A hot-air engine's displacer hangs on a thin stem that slides through the top of its chamber. This part guides the stem and keeps the air in.

Datum: the cold plate's upper face, on the stem's axis.

- The plate is 2.66 mm thick with an M5 x 0.5 hole. Nothing may stand below its underside, where the displacer comes within 1.4 mm.
- A 6 x 1 mm O-ring seals on the upper face.
- The stem is ground to 1.97 mm and moves 6.5 mm, up to 350 times a minute, dry. Side load is under 0.01 N.
- Guide play may tilt the displacer by at most 0.2 mm at 35 mm radius.
- Leakage past the stem: under 20 mm³ in a quarter of a second at 0.03 bar.
- Room: 5.5 mm radius, because of a column beside it, and 15 mm height, because of the stem's drive.
- 1,000 a year.

Leak and tilt both call for a long, close bore. The guide is 2.00 mm in bore and 13.66 mm long, running through both the spigot and the neck. With 0.03 mm of play the stem can tilt the displacer by 0.03/13.66 x 35 = 0.08 mm. The leak at 0.03 bar is about 5 mm³ in a quarter of a second, and about 13 if the stem lies against one side.

Brass runs dry against a ground stem under so small a load, and it turns cleanly from bar.

The M5 x 0.5 spigot is as long as the plate is thick, so it ends flush. A relief behind the thread lets the foot seat fully. The 10 mm foot holds a groove 0.8 mm deep for the 1 mm O-ring, a squeeze of 20%, and clears the column by 0.5 mm. Above the foot the body flares in to a 4.5 mm neck, 11 mm high.

CAD program (OpenSCAD, mm):

```openscad
// Gland.

$fn = 96;

CORD = 1; // face O-rings, squeezed 20%
GROOVE_W = 1.3;
GROOVE_H = 0.8;
GLAND_RING = 6;
RELIEF_W = 0.9; // behind the fine threads
RELIEF_H = 0.35;
PLATE_T = 2.66;
EDGE = 0.3;
GUIDE_D = 2;
GLAND_D = 10;
GLAND_FOOT = 2;
GLAND_H = 11;
GLAND_NECK = 4.5;
GLAND_COLLAR = 1.5;
GLAND_FLARE = [3.1, 5];
GLAND_THREAD = 5;
eps = 0.01;

function groove_radius(ring) = (ring + CORD) / 2 + 0.1;

// The room of a face groove for an O-ring of that bore, up from z = 0.
module ring_groove(ring) {
    middle = groove_radius(ring);
    translate([0, 0, -eps])
        difference() {
            cylinder(r = middle + GROOVE_W / 2, h = GROOVE_H + eps);
            translate([0, 0, -eps])
                cylinder(r = middle - GROOVE_W / 2, h = GROOVE_H + 3 * eps);
        }
}

// A fine-threaded spigot as long as the cold plate is thick, from its bore round to the shoulder.
function spigot_outline(thread, bore) =
    let (r = thread / 2, root = thread / 2 - RELIEF_H)
    [
        [bore / 2, -PLATE_T],
        [root, -PLATE_T],
        [r, RELIEF_H - PLATE_T],
        [r, -RELIEF_W],
        [root, -RELIEF_W],
        [root, 0]
    ];

// Centre of the circle through three points.
function arc_centre(a, b, c) =
    let (u = b - a, v = c - a, d = 2 * (u.x * v.y - u.y * v.x))
    a + [v.y * (u * u) - u.y * (v * v), u.x * (v * v) - v.x * (u * u)] / d;

// Points of a hollow flare from a to c by way of b, its centre outside the part.
function flare(a, b, c, steps = 24) =
    let (
        m = arc_centre(a, b, c),
        radius = norm(a - m),
        from = atan2(m.y - a.y, m.x - a.x),
        to = atan2(m.y - c.y, m.x - c.x)
    )
    [
        for (i = [0 : steps])
            let (t = from + (to - from) * i / steps)
            m - radius * [cos(t), sin(t)]
    ];

module gland() {
    r = GLAND_D / 2;
    neck = [GLAND_NECK / 2, GLAND_H - GLAND_COLLAR];
    spigot = spigot_outline(GLAND_THREAD, GUIDE_D);
    difference() {
        rotate_extrude()
            polygon(concat(
                spigot,
                [[r, 0]],
                flare([r, GLAND_FOOT], GLAND_FLARE, neck),
                [
                    [neck.x, GLAND_H - EDGE],
                    [neck.x - EDGE, GLAND_H],
                    [GUIDE_D / 2, GLAND_H]
                ]
            ));
        ring_groove(GLAND_RING);
    }
}

gland();
```
